A camera turret hangs under a drone's body on soft dampers. Design the piece between the dampers and the turret's pan motor. Origin: on the pan axis, at the face where motor and dampers touch the piece from below; x forward, mm.

The motor is 35 across, with four M2 threads on a 22 circle at 45° to x. A slip ring 8.5 across passes up through the middle, and its 13 mm flange rests on top. The four dampers are 14 across, with M3 threads at (±36, ±20).

A battery tray lies 9 above the origin, and screw heads must stay under it too.

Turret and payload together weigh 0.67 kg, and the aircraft pulls 5 g. Rotors shake the body at 93 Hz and above, so the piece must be much stiffer than the dampers, at 1.1 N/mm each. 80 a year.

At 5 g the turret pulls with 33 N, or 8.2 N at each damper. Motor and dampers meet the piece on one plane, so a flat plate does the job: 5052 aluminium, laser-cut, with no tooling and no second operation on its shape.

I draw a disc of 37 mm under the motor and four arms, each 11 mm wide, out to the dampers. An arm reaches 22.7 mm beyond the disc. With 2 mm of thickness its section modulus is 7.3 mm³, so the stress is 8.2 × 22.7 / 7.3 = 25 MPa, far below yield. The arm bends about 0.06 mm under that load, while the damper would move millimetres, so the dampers alone set the turret's frequency.

Two millimetres also leaves 7 mm under the tray for the slip ring's flange and the screw heads. The centre hole is 9 mm, a loose fit for the ring. Where arms and disc meet, 2 mm radii keep cracks from starting.

CAD program (FreeCAD, mm):

```python
"""Turret plate."""

import math
import FreeCAD as App
import Part
from FreeCAD import Vector

PAN_D = 35
PAN_PCD = 22
DAMPERS = [(x, y) for x in (-36, 36) for y in (-20, 20)]
PLATE_T = 2
SLIP_RING_D = 8.5
METRIC = {2: (3.8, 2, 1.5, 2.4, 3), 2.5: (4.5, 2.5, 2, 2.9, 4), 3: (5.5, 3, 2.5, 3.4, 4), 4: (7, 4, 3, 4.5, 6)}
PAN_HOLES = [(x, y) for x in (-PAN_PCD / math.sqrt(8), PAN_PCD / math.sqrt(8)) for y in (-x, x)]

ORIGIN = Vector(0, 0, 0)
Z = Vector(0, 0, 1)


def slot(corner, width):
    """Slot centred on the origin, with one end's centre at corner."""
    a = math.hypot(*corner)
    r = width / 2
    wire = Part.Wire([
        Part.LineSegment(Vector(-a, -r, 0), Vector(a, -r, 0)).toShape(),
        Part.Arc(Vector(a, -r, 0), Vector(a + r, 0, 0), Vector(a, r, 0)).toShape(),
        Part.LineSegment(Vector(a, r, 0), Vector(-a, r, 0)).toShape(),
        Part.Arc(Vector(-a, r, 0), Vector(-a - r, 0, 0), Vector(-a, -r, 0)).toShape(),
    ])
    solid = Part.Face(wire).extrude(Vector(0, 0, PLATE_T))
    return solid.rotated(ORIGIN, Z, math.degrees(math.atan2(corner[1], corner[0])))


def hole(x, y, d):
    return Part.makeCylinder(d / 2, PLATE_T + 2, Vector(x, y, -1))


# The disc's seam is turned into an arm, so that it vanishes in the fuse
seam_angle = math.degrees(math.atan2(DAMPERS[0][1], DAMPERS[0][0]))
disc = Part.makeCylinder(PAN_D / 2 + 1, PLATE_T).rotated(ORIGIN, Z, seam_angle)
plate = disc.multiFuse([slot(corner, 11) for corner in DAMPERS[:2]]).removeSplitter()

# Upright edges where the arms meet the disc
corners = [
    e for e in plate.Edges
    if abs(e.CenterOfMass.z - PLATE_T / 2) < 0.01
    and math.hypot(e.CenterOfMass.x, e.CenterOfMass.y) < PAN_D / 2 + 2
]
plate = plate.makeFillet(2, corners)

holes = [hole(0, 0, SLIP_RING_D + 0.5)]
holes += [hole(x, y, METRIC[2][3]) for x, y in PAN_HOLES]
holes += [hole(x, y, METRIC[3][3]) for x, y in DAMPERS]

result = plate.cut(holes)
Part.show(result)
```
